Fixed in the middle of a flat-face hydraulic coupler, this part shows a 15.5 mm face that pushes the mating plug's valve open, and closes the coupler's own valve when the plug is gone. From that face, a sliding valve sleeve rests against it at 1.2 mm; the sleeve is 15.45 mm outside, with a 13 mm bore that is full size from 2.7 mm and must be sealed, and it moves 9 mm back to pass 100 L/min through the space between. A guide holds the part: a seat at 57.5 mm with oil ports starting 6.3 mm from the axis, a 10.5 mm pilot bore 3.5 mm deep, then an M10 x 1 thread to 72.5 mm, tightened from behind to 20 Nm. At 350 bar, oil pushes it outward with 6.6 kN, and at 1,250 bar it must not break; mud and water reach the face, and 20,000 are needed yearly.

The shank must be thin for the oil and thick for the pull. At 7 mm it leaves 94 mm² inside the 13 mm bore and carries 6.6 kN / 38.5 mm² = 172 MPa, or 613 MPa at 1,250 bar. That stays under the 650 MPa yield of 42CrMo4. A 6 mm shank would reach 834 MPa.

Behind the 1.2 mm head, a 12.95 mm land has a close groove, 2.1 mm wide with a 9.9 mm floor. It holds a hard polyurethane ring of 1.8 mm cord, squeezed 14 %. A cone behind the land leads the ring on and turns the oil clear of it.

The 12.5 mm collar seats without covering the ports, and a 10.45 mm pilot centres the stem. Tightening to 20 Nm gives about 10 kN, more than the oil's pull. The thread relief has rounded corners, and the socket for a 5 mm key ends 2 mm short of it.

It is turned against the tailstock, broached and zinc plated.

The model, in OpenSCAD:

```openscad
// Valve stem.

$fn = 96;
eps = 0.01;

FIT = 0.05;
EDGE = 0.3;
KEY_PLAY = 0.1;  // a plated socket takes its ISO 2936 hexagon key
HSS_POINT = 118;
VALVE_D = 15.5;
BODY_AT = 1;
FACE_SUNK = 0.5;
SEAT_Z = 39;
VALVE_BORE = 13;
// 15 degree entry for the stem seal, and plain bore beyond its gland
VALVE_LEAD_L = 1.5;
SEAL_COVER = 1;
GUIDE_L = 36;
GUIDE_DEPTH = 21;
NOSE_L = 2;
// the hard stem seal is stretched into a close gland
HEAD_W = 1.2;
STEM_GLAND_D = 9.9;
STEM_GLAND_W = 2.1;
// the cone leads the seal on, and throws the oil clear of it
STEM_LIP_W = 0.8;
STEM_CONE = 30;
SHANK_D = 7;
SHANK_R = 3;
STEM_COLLAR_D = 12.5;
STEM_COLLAR_W = 1;
// centres the stem in the guide
STEM_PILOT_D = 10.5;
STEM_PILOT_L = 3;
// M10 x 1, tightened to 20 Nm
STEM_THREAD = 10;
STEM_PITCH = 1;
STEM_RELIEF_D = 8.5;
STEM_RELIEF_W = 2.5;
STEM_RELIEF_R = 0.8;
STEM_KEY = 5 + KEY_PLAY;
STEM_KEY_L = 5;
STEM_HOLE_L = 6;
FACE_AT = BODY_AT + FACE_SUNK;
GUIDE_AT = BODY_AT + SEAT_Z - NOSE_L;
STEM_SEAT_Z = GUIDE_AT + GUIDE_DEPTH - FACE_AT;
STEM_L = GUIDE_AT + GUIDE_L - FACE_AT;
STEM_RELIEF_Z = STEM_SEAT_Z + STEM_PILOT_L;
STEM_GLAND_Z = HEAD_W + VALVE_LEAD_L + SEAL_COVER;

// Length of a drill's cone.
function point_length(d, angle) = d / 2 / tan(angle / 2);

// Fillet radius of the corners at diameter d.
function corner_r(d) =
    d == SHANK_D ? SHANK_R :
    d == STEM_RELIEF_D ? STEM_RELIEF_R : 0;

// Arc of radius r that rounds the corner b between a and c.
function fillet(a, b, c, r) =
    let (
        u = (a - b) / norm(a - b),
        v = (c - b) / norm(c - b),
        m = (u + v) / norm(u + v),
        n = (v - u) / norm(v - u),
        half = acos(u * v) / 2,
        centre = b + m * r / sin(half),
        sweep = 90 - half,
        steps = ceil($fn * 2 * sweep / 360)
    )
    [for (i = [0:steps])
        let (t = sweep * (2 * i / steps - 1))
        centre + r * (n * sin(t) - m * cos(t))];

HEAD_D = VALVE_D - FIT;
STEM_LAND_D = VALVE_BORE - FIT;
HEAD_L = STEM_GLAND_Z + STEM_GLAND_W + STEM_LIP_W;
STEM_THREAD_Z = STEM_RELIEF_Z + STEM_RELIEF_W;
// outlines as [diameter, z]
STEM_HEAD = [
    [HEAD_D - EDGE, 0], [HEAD_D, EDGE / 2], [HEAD_D, HEAD_W], [STEM_LAND_D, HEAD_W],
    [STEM_LAND_D, STEM_GLAND_Z], [STEM_GLAND_D, STEM_GLAND_Z],
    [STEM_GLAND_D, STEM_GLAND_Z + STEM_GLAND_W], [STEM_LAND_D, STEM_GLAND_Z + STEM_GLAND_W],
    [STEM_LAND_D, HEAD_L]];
STEM_SHANK = [
    [SHANK_D, HEAD_L + (STEM_LAND_D - SHANK_D) / 2 * tan(STEM_CONE)],
    [SHANK_D, STEM_SEAT_Z - STEM_COLLAR_W - (STEM_COLLAR_D - SHANK_D) / 2],
    [STEM_COLLAR_D, STEM_SEAT_Z - STEM_COLLAR_W], [STEM_COLLAR_D, STEM_SEAT_Z]];
STEM_TAIL = [
    [STEM_PILOT_D - FIT, STEM_SEAT_Z], [STEM_PILOT_D - FIT, STEM_RELIEF_Z], [STEM_RELIEF_D, STEM_RELIEF_Z],
    [STEM_RELIEF_D, STEM_THREAD_Z - (STEM_THREAD - STEM_RELIEF_D) / 2],
    [STEM_THREAD, STEM_THREAD_Z], [STEM_THREAD, STEM_L - 0.7 * STEM_PITCH],
    [STEM_THREAD - 2 * 0.7 * STEM_PITCH, STEM_L]];

hole_z = STEM_L - STEM_HOLE_L;
hole = [
    [STEM_KEY + 2 * EDGE, STEM_L], [STEM_KEY, STEM_L - EDGE], [STEM_KEY, hole_z],
    [0, hole_z - point_length(STEM_KEY, HSS_POINT)], [0, 0]];
corners = concat(STEM_HEAD, STEM_SHANK, STEM_TAIL, hole);

module half_section() {
    points = [for (p = corners) [p[0] / 2, p[1]]];
    polygon([
        for (i = [0:len(points) - 1])
            let (r = corner_r(corners[i][0]))
            each r > 0 ? fillet(points[i - 1], points[i], points[i + 1], r) : [points[i]]
    ]);
}

module stem() {
    // half a facet round, so that the hole stays inside the flats of the socket
    rotate(180 / $fn)
        rotate_extrude()
            half_section();
}

// key socket
module socket() {
    translate([0, 0, STEM_L - STEM_KEY_L])
        cylinder(h = STEM_KEY_L + eps, d = STEM_KEY / cos(30), $fn = 6);
}

difference() {
    stem();
    socket();
}
```
